An air-shower booth for a cleanroom needs a floor for one person with a hand-carried load, together 2000 N. The walking surface lies 47 mm above the building's floor and fills the 800 mm between two side plinths, which are 1000 deep and 35 high and are joined to it along their whole length; at both ends a door sill lies on its edge, reaching 67 inward. Four cross bearers, each 70 wide and bearing along both edges, stand under it at a pitch of 220; shoes, dust and 70% isopropanol reach it from above, and 300 are needed a year.

The floor must be a flat tread that wipes clean, bears 2000 N between its supports and joins a plinth on each side. I laser-cut it from 2 mm stainless 304, which isopropanol doesn't attack, and fold all four sides down. Tread and skirts are then one piece, with no seam underfoot.

- **Thickness:** the widest gap between bearers is 220 - 70 = 150 mm. Bending stress falls with the square of thickness, so under the same foot 1.2 mm sheet would see (2/1.2)² = 2.8 times the stress.
- **Skirts:** at 47 mm overall they reach the building's floor. The two long ones lie against the plinths over their full 35 mm, where they are welded. The short ones close the hollow under the doorways.
- **Corners:** a 4 mm square notch in the tread keeps the folds from running into each other. Below it the skirts run on and close to 0.2 mm.

The model, in OpenSCAD:

```openscad
// Floor. z = 0 is the walking surface; the building's floor lies at z = -47.

$fn = 96;

WIDTH = 1400;
DEPTH = 1000;
PLATE = 2;
CORNER_GAP = 0.2;  // between the sides of a folded pan
CABINET_W = 300;
FLOOR_Z = 47;
WALL_X = WIDTH / 2 - CABINET_W;
eps = 0.01;

// A flat-topped section, standing on y = 0, with its two lower corners rounded.
module trough(width, depth, r) {
    hull() {
        for (side = [-1, 1])
            translate([side * (width / 2 - r), r])
                circle(r);
        translate([-width / 2, depth - 1])
            square([width, 1]);
    }
}

// Section of a sheet folded up on two sides, with an inner bend radius of t.
module channel(width, depth, t) {
    difference() {
        trough(width, depth, 2 * t);
        translate([0, t])
            trough(width - 2 * t, depth - t + eps, t);
    }
}

// A pan folded up on four sides, with relieved corners.
module pan(length, width, depth, t) {
    relief = 2 * t + 0.5;
    side_h = depth - relief;

    rotate([90, 0, 90])
        linear_extrude(height = length - 4 * t, center = true)
            channel(width, depth, t);
    rotate([90, 0, 0])
        linear_extrude(height = width - 4 * t, center = true)
            channel(length, depth, t);

    // the sides run on to close the corners
    translate([0, 0, relief + side_h / 2]) {
        for (side = [-1, 1]) {
            translate([0, side * (width - t) / 2, 0])
                cube([length - 2 * (t + CORNER_GAP), t, side_h], center = true);
            translate([side * (length - t) / 2, 0, 0])
                cube([t, width - 2 * (t + CORNER_GAP), side_h], center = true);
        }
    }
}

rotate([180, 0, 0])
    pan(2 * WALL_X, DEPTH, FLOOR_Z, PLATE);
```
